Please design the tilting holder for a GPS module at a quadcopter's tail. Datum: hinge axis, y along the holder to the rear, z up, mm.

The module is 18 x 18 x 6, with its aerial on top and its lead at the hinge end. It must go in without tools and stay in through crashes.

The hinge is a 4.5 mm metal spacer across the craft, between two plastic ears 21.8 apart. Screws hold that gap fixed. The tilt is set by hand and must hold by itself against 0.02 N m.

Stop ribs stand in both ears' shells, 7.2 to 11 ahead of the axis, and reach to 8.5 from the centre line. At one end of travel a rib lies on the plane z = −4, at the other on z = 0. A hand may push with 50 N, 18 behind the axis.

It's outdoors in all weathers. 1,500 a year.

A soft knuckle can be both hinge and brake. I mould the tray in TPU and make the knuckle 22.2 mm wide, so each ear squeezes it by 0.2 mm. That friction, estimated at 0.1 N m, holds the tilt.

The spacer runs in a 4.6 mm bore. Ahead of it a heel, 4 mm thick, reaches to y = −11 and swings between the stop ribs. A 50 N push makes 0.9 N m, or 99 N on the heel. The ribs press on only the outer 2.6 mm at each side. If the load spreads at 45° on its way to the root, 2 × (2.6 + 5.1) = 15.4 mm of the width carries it there, and that's 99 × 5.1/(15.4 × 4²/6) = 12 MPa. TPU won't tear at that, though the heel will give.

The module slides in from the rear over a ramped catch, 1.05 mm high from the floor beside it, that snaps up behind it. The pocket has 0.15 mm of play at the front and widens rearward, so the core that forms it can slide out. Only the catch stands in its way: the mould must open round the tray first, so that the soft floor can bend and let the core past. The catch's steep face may drag, and the first mouldings must show that it comes off whole. Four corner lips hold the module down and leave its aerial open to the sky. The lead leaves through an 8 x 3 mm opening in the front wall.

The part in CadQuery (millimetres):

```python
"""GPS tray."""

import math
import cadquery as cq

DRAFT, LEAST_DRAFT = 1, 0.6
TAIL_SPACER_D = 4.5
TAIL_SPACER_PLAY = 0.1
GPS_MODULE, GPS_MODULE_T, GPS_PLAY = 18, 6, 0.15  # an 18 x 18 x 6 module; the play is at the pocket's front, which widens to the rear
TRAY_W = 22.2  # each of the tail's ears squeezes the soft knuckle by 0.2, which keeps the tilt
TRAY_FRONT, TRAY_REAR, TRAY_UNDER, TRAY_TOP = -4, 18, 2.7, 13.4
TRAY_FLOOR, TRAY_WALL, TRAY_LIP_LEG, TRAY_LIP_BEVEL = 2.2, 1.8, 6.4, 0.7
TRAY_SHOULDER = (2.6, 1.2)  # the bevel along each upper edge
KNUCKLE_R, HEEL_Y = 4, -11  # the heel swings between two ribs in each shell, far enough out that a hand can't force it past them
TRAY_PROFILE = [(TRAY_REAR, TRAY_TOP), (TRAY_FRONT, TRAY_TOP), (TRAY_FRONT, 0, 1), (HEEL_Y, 0, 0.4), (HEEL_Y, -KNUCKLE_R, 0.4),
                (KNUCKLE_R, -KNUCKLE_R, KNUCKLE_R - 0.1), (KNUCKLE_R, TRAY_UNDER), (TRAY_REAR, TRAY_UNDER)]
TRAY_CATCH_W, TRAY_CATCH_H, TRAY_LEAD_IN = 6, 0.85, 0.4  # the module slides in through the rear wall, over a ramp of 27 degrees on the floor
TRAY_LEAD_WAY = (8, 4, 3)  # for the module's lead
TRAY_PAD_T, TRAY_PAD_SLOPE, TRAY_WING_T, TRAY_WING_RISE, TRAY_DENT_DEPTH = 1.3, 25, 3.4, 0.6, 0.4
TRAY_PADS = [[(-2, 6.8), (4.5, 6.8), (6, 8.2), (6, 10.4), (-2, 10.4)], [(5, TRAY_UNDER), (TRAY_REAR - 1, TRAY_UNDER), (TRAY_REAR - 1, 10.4), (9, 10.4), (7.6, 9), (7.6, 6)]]
TRAY_WING = [(11, 6), (13.2, 8.4), (13.2, 12.5), (10.4, TRAY_REAR), (2, TRAY_REAR), (2, 16.2), (9.2, 8)]
TRAY_DENTS = [[(8.8, -2.6), (8.8, 1), (5.2, -2.6)], [(11.8, 9.6), (11.8, 12.4), (9.2, 15.4), (7.4, 14.4)]]
TRAY_FLUTE, TRAY_FLUTE_DEPTH = [(9, 2), (11.5, 2), (11.5, 8.5), (9, 8.5)], 1
TRAY_SIDE_WINDOW = [(13, 5.4), (16, 8), (16, 9), (13, 9)]


def outline(corners, workplane):
    """A closed wire through corners (u, v) or, at square corners, (u, v, radius); the first corner is sharp."""
    points = [cq.Vector(*c[:2]) for c in corners]
    wire = workplane.moveTo(points[0].x, points[0].y)
    for k in range(1, len(points)):
        p = points[k]
        r = corners[k][2] if len(corners[k]) > 2 else 0
        if r:
            start = p + (points[k - 1] - p).normalized() * r
            end = p + (points[(k + 1) % len(points)] - p).normalized() * r
            wire = wire.lineTo(start.x, start.y).tangentArcPoint((end.x, end.y), relative=False)
        else:
            wire = wire.lineTo(p.x, p.y)
    return wire.close()


def lofted(*outlines):
    """A solid with straight sides from each outline to the next."""
    return cq.Workplane(obj=cq.Solid.makeLoft([o.val() for o in outlines], True))


def flipped(corners):
    return [(-c[0], *c[1:]) for c in reversed(corners)]


def whole(half):
    return [*half, *flipped(half)]


def inset(corners, by):
    """The corners with each edge moved inward: by one size, or by one for each edge."""
    points = [cq.Vector(*c[:2]) for c in corners]
    edges = list(zip(points, points[1:] + points[:1]))
    turn = math.copysign(1, sum(a.cross(b).z for a, b in edges))
    normals = [cq.Vector(0, 0, turn).cross(b - a).normalized() for a, b in edges]
    by = by if isinstance(by, list) else [by] * len(points)
    moved = []
    for k, p in enumerate(points):
        m, n, a, b = normals[k - 1], normals[k], by[k - 1], by[k]
        det = m.cross(n).z
        moved.append((p.x + (a * n.y - b * m.y) / det, p.y + (b * m.x - a * n.x) / det))
    return moved


def side(x):
    return cq.Workplane("YZ", origin=(x, 0, 0))


def level(z):
    return cq.Workplane("XY", origin=(0, 0, z))


def drafted(corners, x, depth, draft=DRAFT):
    """A prism that narrows away from its plane at x."""
    by = abs(depth) * math.tan(math.radians(draft))
    return lofted(outline(corners, side(x)), outline(inset(corners, by), side(x + depth)))


POCKET_FRONT, POCKET_FLOOR = TRAY_FRONT + TRAY_WALL, TRAY_UNDER + TRAY_FLOOR
POCKET_L, POCKET_H = GPS_MODULE + GPS_PLAY, GPS_MODULE_T + GPS_PLAY
POCKET_FLARE = (TRAY_REAR - POCKET_FRONT) * math.tan(math.radians(LEAST_DRAFT))


def tray_pocket():
    """The module's pocket, open to the rear, less the catch on its floor; and the way for the lead."""
    section = whole([(POCKET_L / 2, POCKET_FLOOR), (POCKET_L / 2, POCKET_FLOOR + POCKET_H)])
    catch_y, crest, sill = POCKET_FRONT + POCKET_L, POCKET_FLOOR + TRAY_CATCH_H, POCKET_FLOOR - POCKET_FLARE
    pocket = lofted(*[outline(inset(section, by), cq.Workplane("XZ", origin=(0, y, 0))) for y, by in
                      ((POCKET_FRONT, 0), (TRAY_REAR - 1, -POCKET_FLARE), (TRAY_REAR, [-POCKET_FLARE - TRAY_LEAD_IN] * 3 + [-POCKET_FLARE]))])
    catch = outline([(catch_y, TRAY_UNDER), (catch_y, crest), (TRAY_REAR, sill), (TRAY_REAR, TRAY_UNDER)], side(0)).extrude(TRAY_CATCH_W / 2, both=True)
    lead_way = cq.Workplane("XY", origin=(0, TRAY_FRONT, POCKET_FLOOR + 1)).box(*TRAY_LEAD_WAY, centered=(True, True, False))
    return pocket.cut(catch).union(lead_way)


def tray_mouth():
    """The opening over the module's aerial, between four bevelled corner lips."""
    half, middle, leg = GPS_MODULE / 2, POCKET_FRONT + POCKET_L / 2, TRAY_LIP_LEG
    corners = whole([(half - leg, middle - half), (half, middle - half + leg), (half, middle + half - leg), (half - leg, middle + half)])
    top = TRAY_TOP + TRAY_WING_RISE
    return lofted(*[outline(inset(corners, by), level(z)) for z, by in
                    ((POCKET_FLOOR + POCKET_H - 0.5, 0), (TRAY_TOP - TRAY_LIP_BEVEL, -0.05), (top, [-TRAY_LIP_BEVEL - TRAY_WING_RISE, -0.1] * 4))])


def make_gps_tray():
    wide, (drop, lean) = TRAY_W / 2, TRAY_SHOULDER
    crown = wide * math.tan(math.radians(LEAST_DRAFT))
    radii = [c[2] if len(c) > 2 else 0 for c in TRAY_PROFILE]
    at_seam = [(*p, r) for p, r in zip(inset(TRAY_PROFILE, [0, *[-crown] * (len(TRAY_PROFILE) - 2), 0]), radii)]
    tray = lofted(outline(at_seam, side(0)), outline(TRAY_PROFILE, side(wide)))
    shoulder = [(wide - 2 * lean, TRAY_TOP + drop), (wide + lean, TRAY_TOP - 2 * drop), (wide + lean, TRAY_TOP + drop)]
    tray = tray.cut(outline(shoulder, cq.Workplane("XZ")).extrude(2 * TRAY_REAR, both=True))
    for corners in TRAY_PADS:
        tray = tray.union(drafted(corners, wide, TRAY_PAD_T, TRAY_PAD_SLOPE))
    tray = tray.union(outline(TRAY_WING, level(TRAY_TOP + TRAY_WING_RISE)).extrude(-TRAY_WING_T))
    for corners, z in zip(TRAY_DENTS, (TRAY_TOP, TRAY_TOP + TRAY_WING_RISE)):
        tray = tray.cut(outline(corners, level(z)).extrude(-TRAY_DENT_DEPTH))
    for corners, depth in ((TRAY_FLUTE, TRAY_FLUTE_DEPTH), (TRAY_SIDE_WINDOW, wide / 2)):
        tray = tray.cut(drafted(corners, wide + TRAY_PAD_T, -depth))
    bore = (TAIL_SPACER_D + TAIL_SPACER_PLAY) / 2
    tray = tray.cut(cq.Workplane(obj=cq.Solid.makeCone(bore, bore + crown, wide, dir=cq.Vector(1, 0, 0))))
    return tray.mirror("YZ", union=True).cut(tray_pocket()).cut(tray_mouth())


result = make_gps_tray()
```
